Design an underwater vehicle's dry tail hull for 2.0 MPa outside. Datum: hull axis, z aft from the front seam.

- Housing ahead: Ø170 bore, web at z -26; at r 77 eight M5 holes from 22.5° and a 4 mm dowel on top.
- Outline: r 91.4 at the seam, a 1,200 mm arc into a 15° cone, r 30.2 at z 257.
- Stern tube: Ø36, z 151 to its flange at 257; four M3 at r 22.5, from 45°.
- Four fin cartridges at z 62, every 90° from 0°: M25×1, Ø28 sealing land, shoulder at r 70.
- Servo carrier: Ø141.7 flange seated at z -6, four M4 at r 66 from 45°; body within r 60.5, gears within r 54 to z 81.
- Zinc disc Ø24 underneath, z 180, one M4, bare seat.

Thrust: 210 N forward; each fin: 110 N sideways at r 225. Twenty a year, sea water.

Everything here is round about one axis or drilled along or towards it, so the cone is turned from 6061-T6; then the fin ports are milled and the threads cut in a jig. Hard anodising and paint protect it; the zinc's seat stays bare.

The front spigot is 26 mm long and carries two O-ring grooves for 3.53 mm cord, 2.8 deep. Its eight M5 threads lie inside those seals, so none of these screws meets the sea.

Inside, r 71 takes the carrier's flange and r 61 its body. The bore then narrows to r 49 and a flat floor at z 158, following the outline. A wider hollow of r 76 between z 7 and 41 removes metal and leaves at least 8.5 mm: hoop stress is 2.0 × 84.5/8.5 = 20 MPa.

At the fins the wall stays 19 mm thick, which gives each cartridge about 7 mm of engaged thread under its sealing land. The ports have lead-ins for the O-rings. Only the last 39 mm holds the stern tube; ahead of that a r 25 recess clears it.

The model, in build123d:

```python
"""Tail cone."""

import math
from build123d import *

def sin(degrees):
    return math.sin(math.radians(degrees))


def cos(degrees):
    return math.cos(math.radians(degrees))


def polar(r, angle):
    return r * cos(angle), r * sin(angle)


def circle_of(r, count, start=0):
    return [polar(r, start + 360 * k / count) for k in range(count)]


HULL_R = 105
STARBOARD, TOP, PORT, KEEL = 0, 90, 180, 270
TAIL_SEAM = 1670
CONE_SEAM = 1850  # the tail is in two pieces, so that a boring bar reaches all of its inside
CONE_END = 2107
TAIL_ARC, TAIL_SLOPE = 1200, 15  # an arc that runs into a cone
TAIL_KNEE = TAIL_SEAM + TAIL_ARC * sin(TAIL_SLOPE)
LEAD = 0.5
PRESS = 0.02  # the seats of pressed pins are reamed so much under size; in steel, half of it
SEAL_PLAY = 0.05
RAMP, RAMP_LENGTH = 0.8, 3  # 15 degree lead-in for the O-rings
GLANDS = {3.53: (2.8, 4.8), 2: (1.55, 2.65), 1.8: (1.4, 2.4), 1.5: (1.15, 2)}  # cord: depth and width of its groove
SEAT_PLAY = 0.4
PLUG_AT = 372
ANODE_D = 24
ANODE_AT, ANODE_SEAT, TAIL_ANODE_AT, TAIL_ANODE_SEAT = PLUG_AT, 97.5, 2030, 40
CONE_SEAL_R, CONE_SPIGOT, CONE_GROOVES = 85, 26, (6, 15)
CONE_SCREWS, CONE_DOWEL = circle_of(77, 8, 22.5), polar(77, TOP)
CONE_MOUTH_R, CONE_BORE_R, CONE_BORE_TO, CONE_FLOOR_R, CONE_FLOOR = 71, 61, 1958, 49, 2008
CONE_HOLLOW_R, CONE_HOLLOW = 76, (1857, 1891)
CONE_RECESS_R, CONE_RECESS_TO = 25, 2068
TUBE_SEAT_R = 18
STERN_SCREWS = circle_of(22.5, 4, 45)
FIN_AT = 1912
FINS = {"starboard elevator": (STARBOARD, -5), "upper rudder": (TOP, 5), "port elevator": (PORT, 5), "lower rudder": (KEEL, -5)}
CARTRIDGE_R = 14
CARTRIDGE_FOOT = 52
CARTRIDGE_SEAT = 70
CARTRIDGE_MOUTH = 77
CARTRIDGE_THREAD = 25
CORE_SEAT = 1844
CORE_SCREWS = circle_of(66, 4, 45)
PITCH = {3: 0.5, 4: 0.7, 5: 0.8, 6: 1, 8: 1.25}
RISING, SINKING = (Align.CENTER, Align.CENTER, Align.MIN), (Align.CENTER, Align.CENTER, Align.MAX)
CUT, FLIP = Mode.SUBTRACT, Rot(180, 0, 0)


def radial(angle, station, r=0):
    """The frame of something that stands on the hull at that angle round it."""
    return Location(Plane((*polar(r, angle), station), (0, 0, 1), (*polar(1, angle), 0)))


def z_at(z):
    return Pos(0, 0, z)


def at(places, z, turned=False):
    """Places (x, y) on the level z, looking up, or down if turned."""
    return [Pos(x, y, z) * FLIP if turned else Pos(x, y, z) for x, y in places]


def tail_r(station):
    if station <= TAIL_KNEE:
        return HULL_R - TAIL_ARC + math.sqrt(TAIL_ARC**2 - (station - TAIL_SEAM) ** 2)
    return tail_r(TAIL_KNEE) - (station - TAIL_KNEE) * sin(TAIL_SLOPE) / cos(TAIL_SLOPE)


ARC = "arc"


def glands(bore_r, cord, shoulder, way, starts):
    """O-ring grooves (root radius, from, to) in a spigot that seals in a bore."""
    depth, width = GLANDS[cord]
    return [(bore_r - depth, *sorted((shoulder + way * z, shoulder + way * (z + width)))) for z in starts]


def tail_arc(start, end, origin):
    middle = (start + end) / 2
    return [(tail_r(start), start - origin), (tail_r(middle), middle - origin, ARC), (tail_r(end), end - origin)]


CONE_LENGTH = CONE_END - CONE_SEAM
CONE_OUTSIDE = [
    (CONE_SEAL_R - SEAL_PLAY - RAMP, -CONE_SPIGOT), (CONE_SEAL_R - SEAL_PLAY, RAMP_LENGTH - CONE_SPIGOT), (CONE_SEAL_R - SEAL_PLAY, 0),
    *tail_arc(CONE_SEAM, TAIL_KNEE, CONE_SEAM), (tail_r(CONE_END), CONE_LENGTH)]
CONE_INSIDE = [
    (CONE_MOUTH_R + LEAD, -CONE_SPIGOT), (CONE_MOUTH_R, LEAD - CONE_SPIGOT), (CONE_MOUTH_R, CORE_SEAT - CONE_SEAM),
    (CONE_BORE_R, CORE_SEAT - CONE_SEAM), (CONE_BORE_R, CONE_BORE_TO - CONE_SEAM), (CONE_FLOOR_R, CONE_FLOOR - CONE_SEAM),
    (CONE_RECESS_R, CONE_FLOOR - CONE_SEAM), (CONE_RECESS_R, CONE_RECESS_TO - CONE_SEAM),
    (TUBE_SEAT_R, CONE_RECESS_TO - CONE_SEAM), (TUBE_SEAT_R, CONE_LENGTH - 2), (TUBE_SEAT_R + LEAD, CONE_LENGTH)]
CONE_GLANDS = glands(CONE_SEAL_R, 3.53, 0, -1, CONE_GROOVES)
CONE_HOLLOWS = [(CONE_HOLLOW_R, *(station - CONE_SEAM for station in CONE_HOLLOW))]


def half_section(outside, inside=()):
    """The section to revolve about z. Where the inside is blind or missing, it closes on the axis."""
    points = [*outside, *inside[::-1]] if inside else [*outside, (0, outside[-1][1])]
    if points[-1][0] == 0:
        points.append((0, outside[0][1]))
    points.append(points[0])
    with BuildSketch(Plane.XZ) as section:
        with BuildLine():
            for k, (start, end) in enumerate(zip(points, points[1:])):
                if ARC in end:
                    ThreePointArc(start, end[:2], points[k + 2])
                elif ARC not in start and math.dist(start, end) > 1e-6:
                    Line(start, end)
        make_face()
    return section.sketch


def groove_sections(grooves, depth=4):
    """Sections of grooves (root radius, from, to); a negative depth opens them toward the axis."""
    with BuildSketch(Plane.XZ) as sections:
        for root, z0, z1 in grooves:
            with Locations((root + depth / 2, (z0 + z1) / 2)):
                Rectangle(abs(depth), z1 - z0)
    return sections.sketch


def drill(d, depth):
    """A hole that sinks from each current place."""
    Cylinder(d / 2, depth, align=SINKING, mode=CUT)


def lead_in(d):
    """The mouth of a port at each current place, over which an O-ring slides in."""
    Cone(d / 2, d / 2 + RAMP, RAMP, align=SINKING, mode=CUT)


def core_depth(d, depth):
    return depth + 2.5 * PITCH[d]


def tap(d, depth):
    """A blind coarse thread over its core hole."""
    drill(d, depth)
    drill(d - PITCH[d], core_depth(d, depth))


DOWEL_D = 4
DOWEL_DEPTH = 6
ANODE_THREAD_DEPTH = 6
CONE_THREAD_DEPTH = 14
CORE_THREAD_DEPTH = 8
STERN_THREAD_DEPTH = 9.5
ANODES = [radial(KEEL, ANODE_AT, ANODE_SEAT), radial(KEEL, TAIL_ANODE_AT, TAIL_ANODE_SEAT)]
ANODE_POCKET = 16


def anode_seat():
    Cylinder((ANODE_D + SEAT_PLAY) / 2, ANODE_POCKET, align=RISING, mode=CUT)
    tap(4, ANODE_THREAD_DEPTH)


with BuildPart() as cone:
    revolve(half_section(CONE_OUTSIDE, CONE_INSIDE), Axis.Z)
    revolve(groove_sections(CONE_GLANDS), Axis.Z, mode=CUT)
    revolve(groove_sections(CONE_HOLLOWS, CONE_FLOOR_R - CONE_HOLLOW_R), Axis.Z, mode=CUT)
    with Locations(z_at(-CONE_SEAM) * ANODES[1]):
        anode_seat()
    with Locations([radial(side, FIN_AT - CONE_SEAM, HULL_R) for side, _ in FINS.values()]):
        drill(2 * CARTRIDGE_R, HULL_R - CARTRIDGE_SEAT)
        drill(CARTRIDGE_THREAD, HULL_R - CARTRIDGE_FOOT)
        drill(2 * CARTRIDGE_R + 2, HULL_R - CARTRIDGE_MOUTH)
        with Locations((0, 0, CARTRIDGE_MOUTH - HULL_R)):
            lead_in(2 * CARTRIDGE_R)
    with Locations(at(CONE_SCREWS, -CONE_SPIGOT, True)):
        tap(5, CONE_THREAD_DEPTH)
    with Locations(at([CONE_DOWEL], -CONE_SPIGOT, True)):
        drill(DOWEL_D - PRESS, DOWEL_DEPTH)
    with Locations(at(CORE_SCREWS, CORE_SEAT - CONE_SEAM, True)):
        tap(4, CORE_THREAD_DEPTH)
    with Locations(at(STERN_SCREWS, CONE_LENGTH)):
        tap(3, STERN_THREAD_DEPTH)

result = cone.part
```
